This is the shell that closes one corner of a quadcopter's body round an arm root. Two per aircraft, 600 a year.

Datum: body centre at arm height, z up. The arm leaves at 135 degrees from x. Its 14 mm tube sits in a round clamp, 18.5 mm across, that ends 82 mm out. The clamp takes two 2.2 mm thread-forming screws, 19 mm long, parallel to the arm, 7.5 mm to each side and 11 mm above its axis, on a face 63.8 mm out.

The canopy's edges lean outward by 0.5 degrees of draft as they rise, to x = -33.5 and y = 30 at z = 20. The one at y = 30 starts from y = 29.7 at its foot, z = -13.7; the one at x = -33.5 starts only at z = 15, over an opening in the canopy. Its roof, 1.6 mm thick, covers the corner; its outside falls 35 degrees outward from x = -22 and 30 degrees from y = 24, both at z = 52. The hip between these slopes is cut by a facet through (-22, 24, 51.3) that falls 24 degrees toward 139 degrees from x, and lies about 0.4 mm lower than the hip would over the housing. The lower plate's top is at z = -14. The upper plate, z = 14 to 16, has corners at (-60, 43.6), (-46, 57.6) and (-34, 66).

It goes on along the bare arm. Loads are knocks and propeller wash, in full sun.

Nothing structural rests on this shell, so it is a 2 mm wall in ASA, which stands sunlight, and 600 a year justify a mould.

The canopy already roofs the corner, so the housing is only a faceted wall, open above and below. It keeps 0.3 mm from the canopy's roof and at least as much from the lower plate. Its two upright edges lean outward by 0.5 degrees as the canopy's do, about 0.3 mm farther out at the top, which holds the gap at 0.3 mm. With plumb edges the gap at y = 30 would be 0.3 mm at the foot, the one at x = -33.5 only 0.04 mm where the canopy's edge starts, and both would come to nothing at z = 20 and to an overlap of up to 0.05 mm at the top. The facet across the arm leans 8 degrees and passes the upper plate's edge by about 0.4 mm.

The mould opens along the arm. The arm opening, about 19.5 mm wide, the vent above it and the screw holes all widen outward, so they need no slides. The opening also lets the housing slide over the tube and past the clamp.

Two 5.6 mm bosses run inward to the clamp's face, so the screws pull on solid plastic and don't bend the wall. The heads sit in recesses 75.6 mm out, which leaves about 12 mm of the 19 mm screw to pass the boss and the rest for the clamp.

CAD program (build123d, mm):

```python
"""Corner housing B."""

import functools
import math
from build123d import *

DRAFT = 1  # on moulded pieces
CLEAR = {1.6: 1.8, 2: 2.2, 2.2: 2.5, 2.5: 2.9, 3: 3.4}  # clearance holes
CLAMP_H = 14  # arm axis to each plate
TUBE_D = 14
TUBE_FROM = 57.5
TUBE_HOLES = (4, 12)  # from each end
CLAMP_WALL = 2.25
CLAMP_WEB = 4.6
CORNER_SCREW = (7.5, 11)  # beside and above the arm axis
WALL, CANOPY_WALL, SEAM = 2, 1.6, 0.3
ROOF_Z, ROOF_X, ROOF_Y, FRONT_SLOPE, SIDE_SLOPE = 52, 22, 24, 30, 35
HIP_BEVEL = ((ROOF_X, ROOF_Y, ROOF_Z - 0.7), 41, 66)
ROOF = [((0, 0, ROOF_Z), 0, 90), ((ROOF_X, 0, ROOF_Z), 0, 90 - SIDE_SLOPE), ((0, ROOF_Y, ROOF_Z), 90, 90 - FRONT_SLOPE), HIP_BEVEL]
FLANKS = [((63, 0, -10), 0, DRAFT), ((55, 55, 1), 45, 8), ((48.5, 61.5, 1), 53, 9)]
CHIN = [((48.5, 62.5, -4), 84, -28)]
CHIN_GROOVE = 0.7  # along the chin's upper edge
HOUSING_X, HOUSING_Y = 33.5, 30  # where the corner housings begin, at their foot
SKIRT_Z = SEAM - CLAMP_H


def polar(radius, angle):
    return radius * math.cos(math.radians(angle)), radius * math.sin(math.radians(angle))


def turned(*profile):
    """A solid of revolution about z from (radius, z) corners."""
    with BuildPart() as solid:
        with BuildSketch(Plane.XZ):
            Polygon(*profile, align=None)
        revolve(axis=Axis.Z)
    return solid.part


ARM_BOLTS = [TUBE_FROM + h for h in TUBE_HOLES]


def chin_groove():
    """What lies outside both the front flank and the chin, when each is set in by the groove's depth."""
    with BuildPart() as groove:
        Box(200, 200, 160)
        for point, azimuth, elevation in (FLANKS[-1], *CHIN):
            level, rise = polar(1, elevation)
            normal = Vector(*polar(level, azimuth), rise)
            split(bisect_by=Plane(Vector(point) - normal * CHIN_GROOVE, z_dir=normal))
    return groove.part


def faceted(facets, inset=0.0):
    """The convex body that these facets and their mirror images bound."""
    with BuildPart() as body:
        Box(200, 200, 160)
        for (x, y, z), azimuth, elevation in facets:
            level, rise = polar(1, elevation)
            nx, ny = (round(v, 9) for v in polar(level, azimuth))
            for sx in (1, -1) if nx else (1,):
                for sy in (1, -1) if ny else (1,):
                    normal = Vector(sx * nx, sy * ny, rise)
                    split(bisect_by=Plane(Vector(sx * x, sy * y, z) - normal * inset, z_dir=normal), keep=Keep.BOTTOM)
    return body.part


ON_ARM = Plane((0, 0, 0), (-1, 1, 0), (1, 1, 0))  # across the arm at 45 degrees from x, before the mirroring; z runs out along it
HOUSING_SEAT, HOUSING_BOSS_D = 75.6, 5.6
HOUSING_SKIRT = Plane(Pos(HOUSING_X, HOUSING_Y, SKIRT_Z) * Rot(0, 0, 45) * Rot(0, -0.6 * DRAFT, 0))
HOUSING_BOSS_FROM = ARM_BOLTS[0] + CLAMP_WEB / 2 - 0.05


def housing_room():
    """The hollow behind a corner housing, less its two screw bosses."""
    with BuildPart() as room:
        add(faceted(FLANKS + CHIN, WALL))
        for side in (-1, 1):
            with BuildSketch(ON_ARM.offset(HOUSING_BOSS_FROM)):
                with Locations((side * CORNER_SCREW[0], CORNER_SCREW[1])):
                    Circle(HOUSING_BOSS_D / 2)
            extrude(amount=14, taper=-DRAFT / 2, mode=Mode.SUBTRACT)
    return room.part


@functools.cache
def make_corner_housing_a():
    """Shell round the root of the arm at 45 degrees from x; housing B is its mirror image."""
    with BuildPart() as housing:
        add(faceted(FLANKS + CHIN))
        add(faceted(ROOF, CANOPY_WALL + SEAM), mode=Mode.INTERSECT)
        with BuildSketch(Plane.XY.offset(SKIRT_Z)):
            with Locations((HOUSING_X, HOUSING_Y)):
                Rectangle(60, 60, align=Align.MIN)
        extrude(amount=60, taper=DRAFT / 2, mode=Mode.INTERSECT)  # the upright edges lean as the canopy's do
        split(bisect_by=HOUSING_SKIRT)
        add([housing_room(), chin_groove()], mode=Mode.SUBTRACT)
        with BuildSketch(ON_ARM.offset(66)):
            Circle(TUBE_D / 2 + CLAMP_WALL + SEAM)
        extrude(amount=20, taper=-DRAFT, mode=Mode.SUBTRACT)
        with BuildSketch(ON_ARM.offset(68)):
            Polygon((-2, 12), (3, 12), (3, 20), (1, 23), (-2, 22), align=None)  # vent above the arm
        extrude(amount=12, taper=-DRAFT, mode=Mode.SUBTRACT)
        with Locations(*[ON_ARM.offset(HOUSING_SEAT).location * Pos(s * CORNER_SCREW[0], CORNER_SCREW[1]) for s in (-1, 1)]):
            add(turned((0, -14), (CLEAR[2.2] / 2 - 0.1, -14), (CLEAR[2.2] / 2 + 0.1, 0), (2.3, 0), (2.4, 3), (0, 3)), mode=Mode.SUBTRACT)
    return housing.part


result = mirror(make_corner_housing_a(), Plane.YZ)
```
